A UPS battery cabinet stands in cradles or lies in a rack. Its steel pan is open on one broad side, which this part closes.

Datum: pan's outer broad face (x = 0), front edge (y = 0), mid-height (z = 0); mm.

- Pan walls: outer faces at z = ±213.8, reaching x = 83.4. They hold M3 threads at x = 76.5, y = 40, 210, 380 and 550.
- Rack ears lie flat on both sides from y = 0, screwed into the walls' M4 threads at x = 76.5, y = 60, 80, 100 and 120.
- It carries four tray guides, 11.8 high, at z = ±38.6 and ±174.6, from y = 36.2 to 473. Their free edges sit at x = 72.2.
- Front trim stops against it at y = 0; the rear panel ends at y = 573.
- Room: 86 in x, 450 in z. In the rack, x = 0 rests on ledges.
- In the tower, up to 445 N passes through one side into the cradles.
- Earth path to the pan: 0.1 ohm at most.
- Indoors; 4,000 a year.

The pan needs a lid that also gives the rack ears a flat seat. I fold one U from 1.0 mm galvanised steel. At 4,000 a year, cutting and folding needs no press tool of its own.

The sides are 428 mm apart inside, which leaves 0.2 mm over each pan wall. In the tower the loaded side therefore soon bears on the wall behind it, and thin sheet will do. The sides end 1 mm short of the pan's outer face, so in the rack the pan meets the ledges and the cover's edges don't.

The broad face has its inside at x = 84, which puts the 11.8 mm guides' edges at 72.2. They are spot welded on before coating.

Eight countersinks, 5.7 mm across, sink the M3 heads; the ears lie over the two at y = 40. The ears' M4 screws pass through 4.5 mm holes.

Powder coats the outside only. Inner faces stay bare, so that the screwed laps earth the cover. Its 573 mm length runs from the trim's stop to flush with the rear panel.

The model, in OpenSCAD:

```openscad
// Cover. Here x = 0 is the middle of the case's 85 mm and x runs toward the pan:
// the brief's x is 42.5 - x. y and z are the brief's.

$fn = 96;

WIDTH = 85;
HEIGHT = 430;
DEPTH = 573;
THIN = 1.0;
CLEAR_M4 = 4.5;  // ISO 273
SCREW_X = -34;
COVER_SCREW_Y = [for (i = [0:3]) 40 + 170 * i];  // flush
EAR_SCREW_Y = [for (i = [0:3]) 60 + 20 * i];  // M4 for rack ears; the rack's rails carry the weight
SINK_D = 5.7;
SINK_HOLE = 4.3;
eps = 0.01;

// The channel's outline at radius r about the bends' centres, open side at x = end.
module outline(r, end) {
    bend_z = HEIGHT / 2 - 2 * THIN;
    hull() {
        for (s = [-1, 1])
            translate([-WIDTH / 2 + 2 * THIN, s * bend_z])
                circle(r);
        translate([0, -bend_z - r])
            square([end, 2 * (bend_z + r)]);
    }
}

// The roof and its two flanges, with bends of inner radius THIN.
module section() {
    difference() {
        outline(2 * THIN, WIDTH / 2 - THIN);
        outline(THIN, WIDTH / 2);
    }
}

// A hole down through the sheet, from z = 0.
module hole(d) {
    translate([0, 0, -THIN - eps])
        cylinder(d = d, h = THIN + 2 * eps);
}

// A 90 degree countersink and its hole, from z = 0.
module countersink() {
    sink = (SINK_D - SINK_HOLE) / 2;
    hole(SINK_HOLE);
    translate([0, 0, -sink])
        cylinder(d1 = SINK_HOLE, d2 = SINK_D + 2 * eps, h = sink + eps);
}

difference() {
    translate([0, DEPTH, 0])
        rotate([90, 0, 0])
            linear_extrude(DEPTH)
                section();

    for (side = [0, 1])
        mirror([0, 0, side]) {
            for (y = EAR_SCREW_Y)
                translate([SCREW_X, y, HEIGHT / 2])
                    hole(CLEAR_M4);
            for (y = COVER_SCREW_Y)
                translate([SCREW_X, y, HEIGHT / 2])
                    countersink();
        }
}
```
